- Lifts one corner of a racing quadcopter, turning anticlockwise seen from above.
- Datum: the seat on the motor, z = 0, on the rotor's axis.
- Motor: an 11 mm flat seat and a 5 mm stud with a 0.4 mm root fillet. A nut with 8 mm flats clamps at z = 7.
- The motor gives 0.07 N m lasting and 0.14 N m peak, at up to about 30,000 rpm loaded.
- Neighbours: the next rotors' axes are 138 mm away, the camera pod 62 mm at its nearest, which is 22 mm above the seat. Below z = 10 the pod keeps 65 mm away. A guard round the motor tops out at z = -4.
- Lift wanted: 5 N on three cells. Strength: 10 N.
- It strikes grass and gates often, so it is a consumable and must be cheap.
- 2,000 a year, plus spares.

Diameter follows from the motor. Torque grows with its fifth power, so 127 mm would ask 1.7 times as much as 114 mm at the same speed. At 114 mm the tips clear the next rotor's by 24 mm.

A cheap consumable with twisted blades calls for moulding; glass-filled nylon gives stiffness without shattering easily. Three blades twist from 30° at the root to 19° at the tip. They thin from 2 mm near the hub, where bending is greatest, to 1 mm at the tip. The nose is round. Towards the rear the blade stays at least 0.6 mm thick so that the mould fills, and a short bevel then brings the trailing edge to 0.3 mm.

The hub is 13 mm across and 7 mm thick. Six blind core holes from below thin its mass of plastic and leave the top whole for the nut. The bore is 5.1 mm, with a 0.5 mm chamfer that clears the stud's root fillet.

The model, in CadQuery:

```python
"""Propeller CCW."""

from math import cos, radians, sin, sqrt
import cadquery as cq

PROP_D, BLADES = 114, 3  # the 4.5 inch size; the frame has room for 5 inch
PROP_HUB_D, PROP_HUB_H, PROP_BORE = 13, 7, 5.1
PROP_LEAD = 0.5  # chamfer over the stud's root
PROP_CORE_AT, PROP_CORE_D, PROP_CORE_DEEP = 4.5, 1.7, 5.2  # six core holes in the hub
BLADE_Z = 2.65
BLADE_LAND, BLADE_BEVEL, BLADE_TAIL = 0.7, 0.6, 0.3  # least thickness, so that the mould fills; then a short bevel down to the trailing edge
BLADE_BACK = [(0.05, 0.45), (0.33, 0.75), (0.67, 0.56)]  # share of the chord from the nose, and of the thickness over the chord line
BLADE_FACE = [(0.05, -0.22), (0.33, -0.25), (0.67, -0.25)]
BLADE = [  # radius, chord ahead of and behind the blade's axis, angle, thickness
    (4.5, 4.0, 4.0, 30, 3.4), (7.5, 3.4, 3.5, 30, 2.4), (11, 3.6, 3.7, 29, 2.0), (17, 4.1, 4.6, 27, 1.6), (25, 4.6, 5.4, 25.5, 1.4),
    (33, 4.8, 5.8, 24, 1.3), (41, 4.6, 5.6, 23, 1.2), (47, 4.1, 4.9, 21.5, 1.2), (51.5, 3.4, 4.0, 20, 1.1),
    (54.5, 2.5, 3.1, 19, 1.1), (56.2, 1.5, 2.1, 19, 1.1), (PROP_D / 2, 0.6, 1.2, 19, 1.1)]


def chord_point(row, along):
    """y and z on a blade's chord line, at a distance ahead of its axis."""
    return along * cos(radians(row[3])), BLADE_Z + along * sin(radians(row[3]))


def blade_section(row):
    """An aerofoil with a round nose, a nearly flat face and a thin trailing edge."""
    r, ahead, behind, _, thick = row
    at = lambda share, lift: cq.Vector(r, *chord_point(row, ahead - share * (ahead + behind))) + cq.Vector(0, 0, lift)
    bevel, sides = 1 - BLADE_BEVEL / max(ahead + behind, 5), []
    for side, offsets in ((1, BLADE_BACK), (-1, BLADE_FACE)):
        points = [at(0, 0), *(at(share, lift * thick) for share, lift in offsets), at(bevel, side * BLADE_LAND / 2)]
        steps = [0, *(sqrt(share) for share, _ in offsets), sqrt(bevel)]
        tangents = [cq.Vector(0, 0, offsets[0][1] * thick / steps[1]), (points[-1] - points[-2]) * (1 / (steps[-1] - steps[-2]))]
        sides.append(cq.Edge.makeSpline(points, tangents=tangents, parameters=steps, scale=False))
    tail = cq.Wire.makePolygon([sides[0].endPoint(), at(1, BLADE_TAIL / 2), at(1, -BLADE_TAIL / 2), sides[1].endPoint()])
    return cq.Wire.assembleEdges([*sides, *tail.Edges()])


blade = cq.Workplane(obj=cq.Solid.makeLoft([blade_section(row) for row in BLADE]))

rim = PROP_HUB_D / 2
propeller = (
    cq.Workplane("XZ")
    .polyline([(0, 0), (rim, 0), (rim, 3), (rim - 0.1, PROP_HUB_H), (0, PROP_HUB_H)])
    .close()
    .revolve(360, (0, 0, 0), (0, 1, 0))
    .faces(">Z").edges().fillet(0.4)
    .faces(">Z").workplane().hole(PROP_BORE)
    .faces("<Z").edges(cq.selectors.RadiusNthSelector(0)).chamfer(PROP_LEAD)
)
for i in range(BLADES):
    propeller = propeller.union(blade.rotate((0, 0, 0), (0, 0, 1), i * 360 / BLADES))

core = cq.Solid.makeCone(PROP_CORE_D / 2, PROP_CORE_D / 2 - 0.1, PROP_CORE_DEEP)
cores = (
    cq.Workplane("XY")
    .polarArray(PROP_CORE_AT, 90 / BLADES, 360, 2 * BLADES)
    .eachpoint(lambda loc: core.moved(loc))
)

result = propeller.cut(cores)
```
